- Grip for the one screw that holds a drone's tail cover. Users undo it on deck with cold, wet or gloved fingers and no tools.
- It goes on a stainless M6 × 55 hexagon bolt, head 10 across flats and 4 high.
- The bolt passes through a 6.6 mm hole in the cover's flat plastic end face. The face is the datum, and the knob sits on its outside.
- Torque by hand: about 1 N m. The bolt's pull must not depend on the knob.
- Nothing may stand more than 15 mm off the face, and it must not catch a tether.
- Sea water, sun, knocks against a quay.
- 300 a year.

The knob only has to pass 1 N m to the bolt. So the hexagon pocket opens toward the cover: 10.2 mm across flats and 4.1 mm deep for a 4 mm head. The head then bears on the cover itself and the knob carries no clamping force. The bolt is glued in, so the two stay together when the cover is off. While the glue sets, the knob lies on a flat plate with a hole for the shank, and the head is drawn down onto the plate, flush with the base. Pushed to the pocket's floor instead, it would sit 0.1 mm too deep, and the bolt would pull through the glue and the knob.

The base is a 23 mm disc, which leaves 5.6 mm of wall outside the pocket's corners. Above 5.5 mm both sides are cut away to leave a wing 9.2 mm thick that gloved fingers can pinch and turn. The top is domed and 12 mm high, so it stays within the 15 mm and a tether slides over it.

It is laser sintered in PA12 and dyed black. The material shrugs off sea water and knocks, and at 300 a year such a small piece can share a build with others and needs no tool of its own.

The model, in CadQuery:

```python
"""Thumb knob."""

import math
import cadquery as cq

knob = (
    cq.Workplane("XZ")
    .lineTo(11.5, 0)
    .lineTo(11.5, 4)
    .spline([(10, 8.5), (6, 11.2), (0, 12)], includeCurrent=True)
    .close()
    .revolve(360, (0, 0), (0, 1))
)

sides = (
    cq.Workplane("XY", origin=(0, 0, 5.5))
    .pushPoints([(0, way * (4.6 + 15) / 2) for way in (1, -1)])
    .rect(30, 15 - 4.6)
    .extrude(15 - 5.5)
)
knob = knob.cut(sides)

# for the bolt's head
pocket = cq.Workplane("XY").polygon(6, 2 * 5.1 / math.cos(math.pi / 6)).extrude(4.1)
knob = knob.cut(pocket)

result = knob
```
